The floor of a grain cell swings down to empty it and must close grain-tight by spring. Datum is the hinge, a 4 mm pin. The cell's foot lies 20 mm below it and runs from 8 to 83 mm in front; the cell's sides are 75.6 mm apart outside. Screw heads 6 mm across stand out from both sides, 12 mm above the hinge. On the right, a pin on an M4 stud, 40 mm in front and 11 mm below, is pressed down by a motor arm with up to 22 N. On the left, a spring pulls up on a post 25.5 mm in front and 10 mm below, with 13 N shut and 21 N open. Grain weighs 3.4 N. The floor opens 51 degrees and hangs on a scale, so it should be light. 2,000 a year.

A channel bent from one sheet gives a flat floor and two cheeks that reach up to the hinge. Aluminium 5052 of 2 mm is light on the scale and stiff once bent. It is laser cut, folded on a press brake and tumbled to take off the burrs. The cheeks stand 0.5 mm clear of the cell's sides.

The floor plate lies 20.7 mm below the hinge, 0.7 mm lower than the cell's foot. The far edge therefore always shuts first, whatever the play in the 4.2 mm hinge holes, and the gap left near the hinge is about 0.6 mm, too narrow for grain.

The spring closes with 13 x 25.5 = 330 N mm, against 3.4 x 45.5 = 155 from the grain. Round the hinge the cheeks rise only 7 mm, which passes 2 mm under the screw heads. Behind it they run on as tails, which meet those heads if a hand pulls the floor too far.

CAD program (CadQuery, mm):

```python
"""Cell floor. It hangs from its pin, which is the x axis. The dump arm presses down the pin on its right cheek."""

import cadquery as cq

THIN = 2.5
BOARD_T = 1.6
PLATE_T = 2
M3_CLINCH = 4.2
PIN_HOLE = 4.2
CELL_Z = 250
CELL_H = 96
CELL_L = 70
PILLAR_L = 35
CELL_FOOT = CELL_Z - CELL_H / 2
CELL_W = BOARD_T / 2 + PILLAR_L
TIE_Y = 45.5
HINGE_Z = -28
FLOOR_W = CELL_W + PLATE_T + 0.5
FLOOR_TAIL = 22.5
LIFTER_AT = (-40, -11)
FLOOR_HINGE, FLOOR_REACH = cq.Vector(0, TIE_Y, CELL_Z + HINGE_Z), TIE_Y + CELL_L / 2 + THIN
FLOOR_GAP = 0.7  # left at the hinge, so that the far edge always shuts first
LOW_POST = (-25.5, -10)

z, near = CELL_FOOT - FLOOR_GAP - FLOOR_HINGE.z, CELL_L / 2 + THIN - TIE_Y
far, root = -FLOOR_REACH, z + PLATE_T
outer = FLOOR_W + PLATE_T

# The bent sheet, with an inner bend radius of one thickness
floor = (
    cq.Workplane("XZ", origin=(0, near, 0))
    .polyline([
        (-outer, root + 1), (-outer, z - PLATE_T), (outer, z - PLATE_T), (outer, root + 1),
        (FLOOR_W, root + 1), (FLOOR_W, z), (-FLOOR_W, z), (-FLOOR_W, root + 1),
    ])
    .close()
    .extrude(near - far)
    .edges("|Y")
    .filter(lambda e: abs(e.Center().z - z) < 0.01)
    .fillet(PLATE_T)
    .edges("|Y")
    .filter(lambda e: abs(e.Center().z - (z - PLATE_T)) < 0.01)
    .fillet(2 * PLATE_T)
)

cheek = (
    cq.Workplane("YZ", origin=(FLOOR_W, 0, 0))
    .polyline([
        (far, root), (near, root), (near, root + 4), (FLOOR_TAIL, root + 4), (FLOOR_TAIL, -2),
        (2, 7), (-6, 7), (-16, -4), (far, -4),
    ])
    .close()
    .extrude(PLATE_T)
    .edges("|X")
    .filter(lambda e: e.Center().z > root + 1)
    .fillet(3)
    .faces(">X")
    .workplane(origin=(0, 0, 0))
    .hole(PIN_HOLE)
)
right = cheek.faces(">X").workplane(origin=(0, 0, 0)).pushPoints([LIFTER_AT]).hole(4)
left = (
    cheek.translate((-2 * FLOOR_W - PLATE_T, 0, 0))
    .faces(">X")
    .workplane(origin=(0, 0, 0))
    .pushPoints([LOW_POST])
    .hole(M3_CLINCH)
)

result = floor.union(right).union(left)
```
